Balls of 40 to 40.6 mm and 2.7 g are thrown by rolling them between a 48 mm rubber-tyred wheel above and this surface below. From the ball's path under the wheel, y to the rear and z up, the wheel's axis is at z = 42. The carrier's flat top, at z = -25, is 22 wide and runs from y = -14 to 19.5; it is sprung upward with about 50 N. Balls arrive from the rear at walking pace, must be gripped without slipping, kept in the middle, and leave level at up to 23 m/s. The yearly quantity is 5,000.

Grip and wear call for natural rubber, pressed in a mould because the surface is hollow across the path and sloped along it. The flat underside is glued to the carrier and takes the mould's flash.

Across the path the surface is a trough of 26 mm radius. That is wider than the ball's 20, so the ball settles in the middle without being pinched at the sides.

Along the path it has three slopes. A short ramp rises from z = -22 to -19.8 and lifts the arriving ball toward the wheel. From there the floor falls gently. Under the wheel it is at -21, and the tyre's lowest point is at 18, so a 40 mm ball is squeezed by 1 mm. Beyond y = -5 it falls faster, to -22.7, and lets the ball go without kicking it upward. The rubber is 2.3 to 5.2 thick along the middle.

CAD program (CadQuery, mm):

```python
"""Block face. A trough that centres the ball, with a ramp where it comes in."""

import cadquery as cq

DRAFT = 1
BALL_D = 40  # ITTF ball
BLOCK_X = 11
BLOCK_TOP = -25
BLOCK_FLOOR = [(19.5, -22), (14, -19.8), (-5, -21.5), (-14, -22.7)]  # (y, z): it squeezes the ball by 1 and falls away under the wheel, so the ball leaves level
BLOCK_Y = (BLOCK_FLOOR[-1][0], BLOCK_FLOOR[0][0])
BLOCK_TROUGH_R = 26


outline = cq.Sketch().rect(2 * BLOCK_X, BLOCK_Y[1] - BLOCK_Y[0]).vertices().fillet(1.5)
face = (
    cq.Workplane("XY", origin=(0, sum(BLOCK_Y) / 2, BLOCK_TOP))
    .placeSketch(outline)
    .extrude(2 - BALL_D / 2 - BLOCK_TOP, taper=DRAFT)
)

sections = [
    cq.Workplane("XZ", origin=(0, y, z + BLOCK_TROUGH_R)).circle(BLOCK_TROUGH_R).val()
    for y, z in BLOCK_FLOOR
]
trough = cq.Solid.makeLoft(sections, True)

result = face.cut(cq.Workplane(obj=trough))
```
